Sliding table consoles on a panel machine need an end stop, so that nobody pushes one off its guide shafts.

The stop stands on a ground steel seat, which is the datum for heights. The seat has an M8 thread, 10 deep, for it. The console's foot is a steel plate that arrives at 60 to 70 above the seat. The guide shaft ends 15 from the thread's axis, on the console's side, and must not be touched. Above the foot there is free room up to 100.

A console weighs about 35 kg and is pushed by hand; allow 300 N at the foot. To lift a console off, the fitter must be able to remove the stop from above. Dust is constant, and the part is never painted. We build 800 of these a year.

A 300 N push at 65 mm height tips the stop with 19.5 Nm. A plain sleeve, clamped by one long M8 screw, resists that: with 10 kN of preload and 10 mm from axis to rim it holds about 100 Nm. Undoing the screw from above frees the guide.

The sleeve is 71 long, so it covers the full thickness of the foot and ends 1 mm above it. An M8 x 80 screw then reaches 9 into the seat's 10 mm of thread. The outside is 20, which stays 5 clear of the shaft's end. The bore is 9.

It is turned from free-cutting steel bar in two chuckings, so both ends are faced and it stands upright. All edges have 0.5 chamfers. Zinc plating protects it in place of paint.

The part in build123d (millimetres):

```python
"""Stop sleeve."""

from functools import cache
from build123d import *

CLEAR = {3: 3.4, 4: 4.5, 5: 5.5, 6: 6.6, 8: 9, 10: 11, 30: 30.5}
LEAD_IN = 0.5
SLEEVE = (20, 71)


def outline(corners):
    """A polygon; a corner (u, v, r) is rounded."""
    with BuildSketch() as sketch:
        Polygon(*[corner[:2] for corner in corners], align=None)
        for corner in corners:
            if len(corner) > 2:
                fillet(sketch.vertices().sort_by_distance((*corner[:2], 0))[0], corner[2])
    return sketch.sketch


def turned(profile, mode=Mode.ADD):
    """Revolves (radius, z) corners about Z."""
    revolve(Plane.XZ.location * outline(profile), Axis.Z, mode=mode)


def sleeve(bore, outside, ends, lead=LEAD_IN):
    r, big, (low, high) = bore / 2, outside / 2, ends
    turned([(r + lead, low), (big - lead, low), (big, low + lead), (big, high - lead), (big - lead, high), (r + lead, high), (r, high - lead), (r, low + lead)])


@cache
def make_stop_sleeve():
    with BuildPart() as part:
        sleeve(CLEAR[8], SLEEVE[0], (0, SLEEVE[1]))
    return part.part


result = make_stop_sleeve()
```
